- Needed: 400 a year, to drive a gripper's rod 15 mm each way at 7 bar (1.37 kN push, 1.23 kN pull).
- Cylinder, from its front face: 50 bore, floor at 48, rod cover's face at 12. The bore is wider than 50 forward of 19.3, and an air port cuts into it behind 45.6.
- Rod: 16 dia end with an M8 thread, sealed by a 9 × 1.5 O-ring.
- Bought rings to carry: O-ring 44 × 3; wear band 46.9 inside, 4 wide; magnet ring 43 × 49, 4 wide, for switches outside the cylinder.
- A rubber pad on each face, 34 × 22 × 2, takes the end blows.
- O-ring and wear band must keep to the plain 50 bore.

Between floor and cover there are 36 mm. Taking off 15 mm of stroke and 1 mm for each pad leaves a piston 19 mm long. It is turned from 6061-T6, which is light and does not shield the magnet.

The order of the rings follows from the bore. The magnet, which seals nothing, goes in front, where the bore widens. The O-ring is in the middle, and its groove stays behind 20.4 mm. The wear band is at the rear, its groove ending at 45.4 mm, just ahead of the port. The O-ring's groove is 44.8 mm at the root, which squeezes the 3 mm cord to 2.6.

Each pad lies in a 1 mm recess that centres it and leaves 1 mm proud.

The rod enters a 16 mm seat against a 5 mm web. An M8 screw clamps it from behind, its head sunk below the pad. The small O-ring has its own recess in the web.

CAD program (build123d, mm):

```python
"""Piston. Z runs rearward from its own front face, which travels between 13 and 28 mm behind the cylinder's front face."""

from build123d import *

EDGE = 0.4  # lead-in of holes, and broken edges
STROKE = 15  # of the piston and of each jaw
BORE_L = 48
PLUG_L = 12
PAD_D = 34
PAD_T = 2
PAD_SEAT = 1
PISTON_D = 49.7
PISTON_L = BORE_L - PLUG_L - STROKE - 2 * (PAD_T - PAD_SEAT)
GROOVE_W = 4.15
PISTON_SEAL = (44, 3, 44.8, GROOVE_W, PISTON_L / 2)
BAND_Z = 15.3
BAND_ROOT = 46.9
MAGNET_Z = PISTON_L - BAND_Z
MAGNET_ROOT = 43
ROD_SEAT = 5
PISTON_HOLE = 8.4
PISTON_SEAT_D = 14
PISTON_WEB = 5
JOINT_RECESS_D = 12.4
JOINT_RECESS = 1.15
ROD_D = 16


def turned(outline):
    """A solid of revolution about Z through points (diameter, z)."""
    with BuildPart(mode=Mode.PRIVATE) as piece:
        with BuildSketch(Plane.XZ) as half:
            Polygon(*[(d / 2, z) for d, z in outline], align=None)
        revolve(half.sketch, axis=Axis.Z)
    return piece.part


def groove(outer, root, width, middle):
    """Four points of a turned outline, in rising z."""
    return [(outer, middle - width / 2), (root, middle - width / 2), (root, middle + width / 2), (outer, middle + width / 2)]


d, seat = PISTON_D, ROD_SEAT + PISTON_WEB
outside = [(d - 2 * EDGE, 0), (d, EDGE), *groove(d, MAGNET_ROOT, GROOVE_W, MAGNET_Z), *groove(d, *PISTON_SEAL[2:]), *groove(d, BAND_ROOT, GROOVE_W, BAND_Z), (d, PISTON_L - EDGE), (d - 2 * EDGE, PISTON_L)]
inside = [(PAD_D, 0), (PAD_D, PAD_SEAT), (ROD_D + 2 * EDGE, PAD_SEAT), (ROD_D, PAD_SEAT + EDGE), (ROD_D, ROD_SEAT), (JOINT_RECESS_D, ROD_SEAT), (JOINT_RECESS_D, ROD_SEAT + JOINT_RECESS),
          (PISTON_HOLE, ROD_SEAT + JOINT_RECESS), (PISTON_HOLE, seat), (PISTON_SEAT_D, seat), (PISTON_SEAT_D, PISTON_L - PAD_SEAT), (PAD_D, PISTON_L - PAD_SEAT), (PAD_D, PISTON_L)]
with BuildPart() as piston:
    add(turned(outside + inside[::-1]))

result = piston.part
```
